- Fixed half of a pumped rotary vacuum joint; 40 a year. Heights from the lower face, angles from +x, mm.
- Below: CF100 face, 16 M8 on 130.3; bore at least 100.
- Three seals in a 162 bore, heels at 4, 13 and 22; free lips 162.5, pushed in from above. Pumped rooms: 8 to 13 (high vacuum), 17 to 22 (roughing).
- Retainer from 27; bearing 176 x 8 from 30.5; 0.91 shim and clamp ring 190, 12 M2.5 on 182.5.
- Rotor turns inside: skirt bore 146 down to 4.6, roof at 24.5, neck bore 113, joint at 37.
- Pump tubes 15.875, bore 13.4, welded at height 9, -92° and -114.5°.
- Bracket: M5 at -38°, -55°, -72°, height 20.5; hooks on at 30.
- Guard, bore 190.1: M3 at 60°, 125°, 190°; vernier: M3 at y ±12; height 23.
- Bearing load 3.1 kN; ultra-high vacuum; bake 150 °C.

Ultra-high vacuum, welded tubes and a bake call for 304L. The piece is mostly round, so it is turned from hollow bar to 190 across; gland and bearing seat are bored in one chucking so that seals and rotor share an axis.

A liner, 110 outside and 104 inside, carries the clear bore up to 36.2, leaving 0.8 to the rotor. A 1 mm slit vents the space behind it. The M8 threads are blind, in a core 22 high, so none opens into vacuum.

A straight 5 mm drilling reaches the lower room, and a ring groove of 168 spreads the pumping round it. The upper room lies above the tube, so its 4 mm drilling slants up at 33 degrees. At both rooms the gland is undercut by 0.3, which lets the free lips pass the drillings without touching their edges.

The bracket's ledge is the lower side of a groove at 30, so turning sets its height.

The part in CadQuery (millimetres):

```python
"""Body. Fixed half: CF100 face below, seal gland, bearing seat, and a liner that carries the bore up to the rotor."""

from math import cos, radians, sin, tan
import cadquery as cq

PITCH = {2: 0.4, 2.5: 0.45, 3: 0.5, 4: 0.7, 5: 0.8, 6: 1, 8: 1.25}
TAP_DRILL = {2: 1.6, 2.5: 2.05, 3: 2.5, 4: 3.3, 5: 4.2, 8: 6.8}
TAP_DEPTH = {2: 5, 2.5: 7, 3: 8, 4: 8.5, 5: 7.5, 8: 12}
DRILL_POINT = 118
EDGE = 0.4
CF100_RECESS, CF100_KNIFE, CF100_CIRCLE, CF100_BOLTS = 120.6, 115.3, 130.3, 16
KNIFE_TIP, KNIFE_FLOOR, KNIFE_ANGLE, KNIFE_BACK = 0.65, 1.2, 20, 0.3
SLEEVE_D, GLAND_D, GLAND_Z = 155, 162, 4
SEALS = 3
SEAL_H = 4
CHAMBER_H = 5
LEAD_IN = 1.2
LEAD_ANGLE = 20
UNDERCUT, UNDERCUT_W, UNDERCUT_RISE = 0.3, 5.4, 0.8  # the lips pass the pump drillings without touching their edges
PUMP_GROOVE_D, PUMP_GROOVE_W = 168, 3.6  # carries the high vacuum round the ring, 0.04 l/s each way
SEAL_R = (SLEEVE_D + GLAND_D) / 4
SEAL_Z = [GLAND_Z + k * (SEAL_H + CHAMBER_H) for k in range(SEALS)]
UNDERCUT_Z = [z + SEAL_H + UNDERCUT_RISE for z in SEAL_Z[:-1]]
LEAD_STEP, UNDERCUT_RAMP = LEAD_IN * tan(radians(LEAD_ANGLE)), UNDERCUT / tan(radians(LEAD_ANGLE))
MAIN_D = 176
MAIN_W = 8
MAIN_Z = 30.5
RETAINER_Z = 27
OUTER_CLAMP_CIRCLE = 182.5
OUTER_CLAMP_SCREWS = 12
SHIM_T = 0.91
CLAMP_Z = MAIN_Z + MAIN_W
SHIM_Z = CLAMP_Z - SHIM_T
BORE_D = 104
JOINT_Z = 37
JOINT_GAP = 0.8
BODY_D, CORE_D, CORE_Z, LINER_D = 190, 143, 22, 110
SLIT_W, SLIT_ANGLE, SLIT_Z = 1, 137, 23
BODY_TOP_Z, LINER_TOP_Z = SHIM_Z, JOINT_Z - JOINT_GAP
PORT_Z = 9
HIGH_PORT_ANGLE = -92
ROUGH_PORT_ANGLE = HIGH_PORT_ANGLE - 360 / CF100_BOLTS
PORT_ANGLES = (HIGH_PORT_ANGLE, ROUGH_PORT_ANGLE)
TUBE_SEAT_D = 16
BODY_SEAT = 2
HIGH_WAY_D, HIGH_WAY_RISE = 5, UNDERCUT_Z[0] + UNDERCUT_W / 2 - PORT_Z
ROUGH_WAY_D, ROUGH_WAY_RISE, ROUGH_WAY_SLANT, ROUGH_CONE_D = 4, 3.8, 33, 13
TUBE_R = BODY_D / 2 - BODY_SEAT
HIGH_WAY_L = TUBE_R - SEAL_R
ROUGH_WAY_L = HIGH_WAY_L / cos(radians(ROUGH_WAY_SLANT))
VERNIER_SCREW_Y = (-12, 12)
GUARD_SCREW_ANGLES, GUARD_SCREW_Z = (60, 125, 190), 23
LEDGE_Z = 30
LEDGE_GROOVE_D = 188
LEDGE_GROOVE_W = 4
BRACKET_SCREW_ANGLES = (-38, -55, -72)
BRACKET_SCREW_Z = 20.5
TO_RIGHT = cq.Location((0, 0, 0), (0, 1, 0), 90)
DOWN = cq.Location((0, 0, 0), (1, 0, 0), 180)


def polar(r, angle):
    return r * cos(radians(angle)), r * sin(radians(angle))


def radial(r, angle, z):
    """A place on a cylinder about z, looking outward."""
    return cq.Location((0, 0, 0), (0, 0, 1), angle) * cq.Location((r, 0, z)) * TO_RIGHT


def circle_z(d, count, z, start=0):
    """Places on a bolt circle about z."""
    return [cq.Location((*polar(d / 2, start + 360 * k / count), z)) for k in range(count)]


def knife_edge(bore, knife, recess, face, inward):
    """Section of a CF face from its bore to the top of the gasket recess."""
    foot = KNIFE_TIP + (recess - knife) / 2 * tan(radians(KNIFE_ANGLE))
    depths = [(bore / 2, KNIFE_FLOOR), (knife / 2 - KNIFE_BACK, KNIFE_FLOOR), (knife / 2, KNIFE_TIP), (recess / 2, foot), (recess / 2, 0)]
    return [(r, face + inward * depth) for r, depth in depths]


def point_depth(d):
    return d / 2 / tan(radians(DRILL_POINT / 2))


def revolved(points):
    """Ring or plug about z from its half section (radius, level)."""
    return cq.Workplane("XZ").polyline(points).close().revolve(360, (0, 0, 0), (0, 1, 0))


def stepped_hole(*steps):
    """A hole of (diameter, depth) steps, sunk along -z."""
    outline = [(0, steps[0][1]), *steps] + [(0, steps[-1][1])] * (steps[-1][0] > 0)
    return revolved([(d / 2, -depth) for d, depth in outline])


def plain_hole(d, depth, above=1):
    return stepped_hole((d, -above), (d, depth))


def drill_depth(d):
    """A blind thread is drilled three pitches deeper than it is tapped."""
    return TAP_DEPTH[d] + 3 * PITCH[d]


def tapped_hole(d):
    core, depth, drilled = TAP_DRILL[d], TAP_DEPTH[d], drill_depth(d)
    return stepped_hole((d, -1), (d, depth), (core, depth), (core, drilled), (0, drilled + point_depth(core)))


def at(places, hole):
    """The same hole at each of the places."""
    return cq.Compound.makeCompound([hole.val().moved(place) for place in places])


BODY_BOLT_HOLES = [p * DOWN for p in circle_z(CF100_CIRCLE, CF100_BOLTS, 0, HIGH_PORT_ANGLE + 180 / CF100_BOLTS)]  # they straddle the ports
BODY_CLAMP_HOLES = circle_z(OUTER_CLAMP_CIRCLE, OUTER_CLAMP_SCREWS, BODY_TOP_Z, 180 / OUTER_CLAMP_SCREWS)
BODY_BRACKET_HOLES = [radial(BODY_D / 2, angle, BRACKET_SCREW_Z) for angle in BRACKET_SCREW_ANGLES]
BODY_GUARD_HOLES = [radial(BODY_D / 2, angle, GUARD_SCREW_Z) for angle in GUARD_SCREW_ANGLES]
BODY_VERNIER_HOLES = [cq.Location((BODY_D / 2, y, GUARD_SCREW_Z)) * TO_RIGHT for y in VERNIER_SCREW_Y]
HIGH_PORT_SEAT, ROUGH_PORT_SEAT = PORT_SEATS = [radial(TUBE_R, angle, PORT_Z) for angle in PORT_ANGLES]
HIGH_WAY = cq.Location((0, 0, HIGH_WAY_RISE)) * HIGH_PORT_SEAT
ROUGH_WAY = cq.Location((0, 0, ROUGH_WAY_RISE)) * ROUGH_PORT_SEAT * cq.Location((0, 0, 0), (0, 1, 0), ROUGH_WAY_SLANT)


def vent_slit():
    """The slit that vents the room behind the liner."""
    return (
        cq.Workplane("XY", origin=(0, 0, SLIT_Z))
        .center((BORE_D + LINER_D) / 4, 0)
        .rect(LINER_D - BORE_D, SLIT_W)
        .extrude(JOINT_Z - SLIT_Z)
        .rotate((0, 0, 0), (0, 0, 1), SLIT_ANGLE)
    )


def gland_wall():
    """Section of the gland from its lead-in down to its floor, undercut at each pumped chamber"""
    r = GLAND_D / 2
    undercut = [(r, UNDERCUT_W + UNDERCUT_RAMP), (r + UNDERCUT, UNDERCUT_W), (r + UNDERCUT, 0), (r, -UNDERCUT_RAMP)]
    return [(r + LEAD_STEP, RETAINER_Z), (r, RETAINER_Z - LEAD_IN), *[(x, level + z) for level in reversed(UNDERCUT_Z) for x, z in undercut], (r, GLAND_Z)]


r, seat, core, groove = BODY_D / 2, MAIN_D / 2, CORE_D / 2, LEDGE_GROOVE_D / 2
top, liner_top, groove_top = BODY_TOP_Z, LINER_TOP_Z, LEDGE_Z + LEDGE_GROOVE_W
body = revolved([
    *knife_edge(BORE_D, CF100_KNIFE, CF100_RECESS, 0, 1),
    (r - EDGE, 0), (r, EDGE), (r, LEDGE_Z), (groove, LEDGE_Z), (groove, groove_top), (r, groove_top), (r, top - EDGE), (r - EDGE, top),
    (seat + EDGE, top), (seat, top - EDGE), (seat, RETAINER_Z), *gland_wall(),
    (core, GLAND_Z), (core, CORE_Z - EDGE), (core - EDGE, CORE_Z),
    (LINER_D / 2, CORE_Z), (LINER_D / 2, liner_top), (BORE_D / 2, liner_top)])
pump_groove = (
    cq.Workplane("XY", origin=(0, 0, UNDERCUT_Z[0]))
    .circle(PUMP_GROOVE_D / 2)
    .circle(GLAND_D / 2)
    .extrude(PUMP_GROOVE_W)
)
body = (
    body.cut(pump_groove)
    .cut(at(BODY_BOLT_HOLES, tapped_hole(8)))
    .cut(at(BODY_CLAMP_HOLES, tapped_hole(2.5)))
    .cut(vent_slit())
    .cut(at(PORT_SEATS, plain_hole(TUBE_SEAT_D, 0, above=2 * BODY_SEAT)))
)
# Drillings to the lower and the upper chamber
body = (
    body.cut(at([HIGH_WAY], plain_hole(HIGH_WAY_D, HIGH_WAY_L)))
    .cut(at([ROUGH_PORT_SEAT], stepped_hole((ROUGH_CONE_D, 0), (0, point_depth(ROUGH_CONE_D)))))
    .cut(at([ROUGH_WAY], plain_hole(ROUGH_WAY_D, ROUGH_WAY_L)))
)
body = (
    body.cut(at(BODY_BRACKET_HOLES, tapped_hole(5)))
    .cut(at([*BODY_GUARD_HOLES, *BODY_VERNIER_HOLES], tapped_hole(3)))
)

result = body
```
